- Sliding front of a toy crane arm: two identical pieces lie back to back and carry a hook between their tips. Distances are ahead of the shoulder axis, arm closed.
- They slide in a folded sleeve from 27.2 to 44.4 mm, 7.0 mm high inside, with 0.5 mm radii in its corners. The pair may be up to 1.4 mm thick there.
- A fixed 2.9 mm pin crosses the sleeve at 36 mm and must stop the slide at both ends of a 23 mm stroke.
- The hook's pivot is at 55 mm. Its rivet has a 3.1 mm long collar between the pieces and 2.3 mm tails through them.
- At the rear, a drum of 7.5 mm radius surrounds the shoulder.
- Load: 5 g on the hook. Keep it light; edges are touched by children.
- 400,000 a year.

The strip must be thin, straight and light, so it is blanked from 0.65 mm S355, 6.7 mm high with round ends. It is then tumbled and nickel plated.

The slot is 3.0 mm wide with 22.9 mm between its end centres. With 0.1 mm of play on the pin, this gives the 23 mm stroke, and the slot's ends are the stops. The rear end stays about 2 mm clear of the drum when closed. Pulled out, nearly 12 mm of strip remains in the sleeve.

From 49 mm onward the strip is joggled outward at 30 degrees, so that two pieces back to back leave 3.1 mm for the collar. The pivot hole is 2.4 mm.

A square outer edge would ride on the sleeve's corner radii. Both outer edges are therefore coined back by 0.4 mm, which clears the bends. Slot and blank are cut in one stroke, and a second tool joggles, coins and pierces the pivot.

The part in CadQuery (millimetres):

```python
"""Extension strip. Two lie back to back and slide on the splice rivet; the slot's ends are the stops."""

from math import radians, tan
import cadquery as cq

SPLICE_X = 36
SHANK_D = 2.9  # the shanks in the slot and the hook's eye
RIVET_D = 2.3
RIVET_PLAY = 0.1
RIVET_HOLE, SLOT_W = (d + RIVET_PLAY for d in (RIVET_D, SHANK_D))
REACH, TRAVEL = 55, 23
STRIP_H, STRIP_T = 6.7, 0.65
COIN_T, COIN_W, COIN_X = 0.4, 0.4, 46  # the outer edges are coined back: they clear the sleeve's bends and run on its lips
JOGGLE_X, JOGGLE_ANGLE, JOGGLE_R = 49.2, 30, 1
CHEEK_GAP = 3.1  # the length of the tip rivet's collar
SLOT_FROM, SLOT_TO = SPLICE_X - TRAVEL + RIVET_PLAY / 2, SPLICE_X - RIVET_PLAY / 2  # the front end lies in the sleeve
JOGGLE_RUN = CHEEK_GAP / 2 / tan(radians(JOGGLE_ANGLE))


def strip_band():
    """The joggled sheet that a strip is cut from, with its two coined edges."""
    cheek = -CHEEK_GAP / 2
    edge = STRIP_H / 2
    end = -REACH - STRIP_H
    lean = STRIP_T / 2 * tan(radians(JOGGLE_ANGLE / 2))
    top_1, top_2 = (-JOGGLE_X - lean, 0), (-JOGGLE_X - JOGGLE_RUN - lean, cheek)
    low_1, low_2 = (-JOGGLE_X + lean, -STRIP_T), (-JOGGLE_X - JOGGLE_RUN + lean, cheek - STRIP_T)

    def bends(a, b):
        return cq.selectors.NearestToPointSelector((*a, 0)) + cq.selectors.NearestToPointSelector((*b, 0))

    band = (
        cq.Workplane("XY")
        .polyline([(0, 0), top_1, top_2, (end, cheek), (end, cheek - STRIP_T), low_2, low_1, (0, -STRIP_T)])
        .close()
        .extrude(STRIP_H, both=True)
    )
    # the inside of each bend, then its outside
    band = band.edges("|Z").edges(bends(low_1, top_2)).fillet(JOGGLE_R)
    band = band.edges("|Z").edges(bends(top_1, low_2)).fillet(JOGGLE_R + STRIP_T)

    coin = (
        cq.Workplane("YZ")
        .polyline([(-STRIP_T, edge - COIN_W), (COIN_T - STRIP_T, edge), (COIN_T - STRIP_T, edge + COIN_W), (-STRIP_T, edge + COIN_W)])
        .close()
        .extrude(-COIN_X)
    )
    return band.cut(coin).cut(coin.mirror("XY"))


rear = TRAVEL - SPLICE_X
outline = (
    cq.Workplane("XZ")
    .moveTo((rear - REACH) / 2, 0)
    .slot2D(rear + REACH + STRIP_H, STRIP_H)
    .moveTo(-(SLOT_FROM + SLOT_TO) / 2, 0)
    .slot2D(SLOT_TO - SLOT_FROM + SLOT_W, SLOT_W)
    .moveTo(-REACH, 0)
    .circle(RIVET_HOLE / 2)
    .extrude(CHEEK_GAP, both=True)
)

result = strip_band().intersect(outline)
```
